Inside a drone's nose, this piece ties the motor's support tube to the body; 120 are needed a year. The tube is 50.8 mm across and runs aft on the centre line, 4 mm below the chord plane, through a flat bulkhead whose front face is at x 66. The leading edge is at x 0. The body's two shells are 1 mm thick. Their outer faces are 20 mm above and 14 mm below the chord plane at x 8, and 54 and 35 mm at x 66, so the tube breaks through both near the front and almost touches the belly at the bulkhead. In a hard landing the motor pulls down with about 100 N at x -100, and it twists the tube with 1.5 N m. All joints are glued.

The bulkhead alone would hold the tube on a 3 mm edge, so the collar gives it a second support near the leading edge. It runs from x 8 to 65.9. The landing load makes 100 N x 108 mm = 10.8 N m at its front; over 58 mm that is a pair of forces near 190 N. The front also carries the 100 N itself, so the tube is held up there with about 290 N and down at the bulkhead with about 190 N, which the shells and bulkhead can share.

A ring with a 2 mm wall grips the tube, with 0.1 mm for glue. Cheeks 4 mm thick stand at both sides and reach both shells. A 2 mm rib on top reaches the upper one. At the rear, a flange 132 mm wide and 2 mm thick is glued to the bulkhead.

The ring is open underneath for 38 mm, as there is little or no room between tube and belly. The cheeks and the top rib follow the shells' curves, so I print it in PA12 powder.

The part in build123d (millimetres):

```python
"""Neck collar. Bonded round the neck, by its cheeks to both shells, and by its flange to the front bulkhead."""

import functools
import math
from bisect import bisect
from build123d import *

LOWER, UPPER = -1, 1
WING = [  # y, leading edge, trailing edge, height of the back, depth of the belly
    (0, 0, 622, 70, 44),
    (160, 10, 607, 66, 41),
    (325, 42, 562, 55, 33),
    (480, 84, 494, 40, 25),
    (600, 120, 455, 31, 20),
    (735, 165, 444, 24, 16),
    (870, 213, 462, 20.5, 13.5),
    (1020, 267, 497, 18, 12),
    (1270, 359, 558, 14.5, 9.5),
    (1400, 416, 589, 12, 8),
    (1530, 488, 620, 8.5, 5.5),
    (1600, 535, 635, 4, 3),
]
AEROFOIL = {UPPER: ((2.6, 2.95, 1.1), (2.6, 2.3, 0.3)), LOWER: ((2.75, 2.55, 3.0), (2.75, 3.5, 3.2))}
AEROFOIL_BLEND = (520, 870)
TAIL_EDGE = 0.5  # each skin's share of the blunt trailing edge
SKIN = 1.0
BOND = 0.1  # glue line
INSIDE = SKIN + BOND
PLY = 3
FRONT_BULKHEAD_X = 67.5
FRONT_FACE = FRONT_BULKHEAD_X + PLY / 2
STRIP_REACH = 8
NECK_Z = -4
NECK_D = 50.8
COLLAR_X, COLLAR_WALL, COLLAR_CHEEK, COLLAR_FLANGE = (8, FRONT_FACE - PLY - BOND), 2, 4, 132  # holds the neck in the nose


@functools.cache
def station(y):
    """Leading edge, trailing edge, back and belly at y, on fair curves through the rows."""
    rows = [(-WING[1][0], *WING[1][1:]), *WING]
    k = min(bisect([row[0] for row in rows], abs(y)), len(rows) - 1)

    def slope(i, c):
        a, b = rows[i - 1], rows[i]
        before = (b[c] - a[c]) / (b[0] - a[0])
        if i + 1 == len(rows):
            return before
        n = rows[i + 1]
        after = (n[c] - b[c]) / (n[0] - b[0])
        return (before * (n[0] - b[0]) + after * (b[0] - a[0])) / (n[0] - a[0])

    h = rows[k][0] - rows[k - 1][0]
    t = (abs(y) - rows[k - 1][0]) / h
    return [(1 - t) ** 2 * ((1 + 2 * t) * rows[k - 1][c] + t * h * slope(k - 1, c)) + t * t * ((3 - 2 * t) * rows[k][c] + (t - 1) * h * slope(k, c)) for c in range(1, 5)]


def height(x, y, side, depth=0):
    """z of the back or belly, or of the surface that lies depth inside it."""
    nose, tail, back, belly = station(y)
    out = min(max((abs(y) - AEROFOIL_BLEND[0]) / (AEROFOIL_BLEND[1] - AEROFOIL_BLEND[0]), 0), 1)
    a, b, c = (inner + (outer - inner) * out * out * (3 - 2 * out) for inner, outer in zip(*AEROFOIL[side]))
    high = back if side == UPPER else belly

    def curve(s):
        return high * math.sqrt(s) * (1 - s) * (a * (1 - s) ** 2 + 2 * b * s * (1 - s) + c * s * s) + TAIL_EDGE * s

    s = max((x - nose - depth) / (tail - nose - depth), 0)
    rise = (curve(s + 1e-8) - curve(s)) / 1e-8 / (tail - nose)
    return side * (curve(s) - depth * (math.hypot(1, rise) - rise * (1 - s) + 0.3 * (1 - math.sqrt(s)) ** 30))


def steps(a, b, count):
    return [a + (b - a) * k / count for k in range(count + 1)]


def closed(points, *corners):
    """A spline through the points, closed by straight lines over the corners."""
    points = [Vector(p) for p in points]
    back = [points[-1], *map(Vector, corners), points[0]]
    return Wire([Edge.make_spline(points, parameters=list(range(len(points)))), *(Edge.make_line(a, b) for a, b in zip(back, back[1:]))])


def nose_line(y, depth, reach):
    """Points at that depth inside both skins, round the leading edge from and to reach behind it."""
    spots = [(station(y)[0] + depth + (reach - depth) * t * t, t) for t in steps(-1, 1, 32 if reach > STRIP_REACH else 12)]
    return [Vector(x, y, height(x, y, UPPER if t > 0 else LOWER, depth) if t else 0) for x, t in spots]


def wing_nose(y0, y1, reach):
    """The room inside the skins, from the leading edge to reach(y) behind it."""
    return Solid.make_loft([closed(nose_line(y, INSIDE, reach(y))) for y in steps(y0, y1, max(round((y1 - y0) / 40), 4))])


(x0, x1), bore = COLLAR_X, NECK_D / 2 + BOND
with BuildPart() as collar:
    with BuildSketch(Plane.YZ.offset(x0)), Locations((0, NECK_Z)):
        Circle(bore + COLLAR_WALL)
        Rectangle(COLLAR_WALL, 80, align=(Align.CENTER, Align.MIN))
        with GridLocations(2 * bore + COLLAR_CHEEK - 1, 0, 2, 1):
            Rectangle(COLLAR_CHEEK, 160)
    extrude(amount=x1 - x0)
    with BuildSketch(Plane.YZ.offset(x1)), Locations((0, NECK_Z)):
        RectangleRounded(COLLAR_FLANGE, 44, 10)
    extrude(amount=-COLLAR_WALL)
    add(wing_nose(-COLLAR_FLANGE / 2 - 2, COLLAR_FLANGE / 2 + 2, lambda y: FRONT_FACE), mode=Mode.INTERSECT)
    with BuildSketch(Plane.YZ), Locations((0, NECK_Z)):
        Circle(bore)
        Rectangle(38, 80, align=(Align.CENTER, Align.MAX))  # open underneath, where the neck lies in the belly
    extrude(amount=FRONT_FACE, mode=Mode.SUBTRACT)

result = collar.part
```
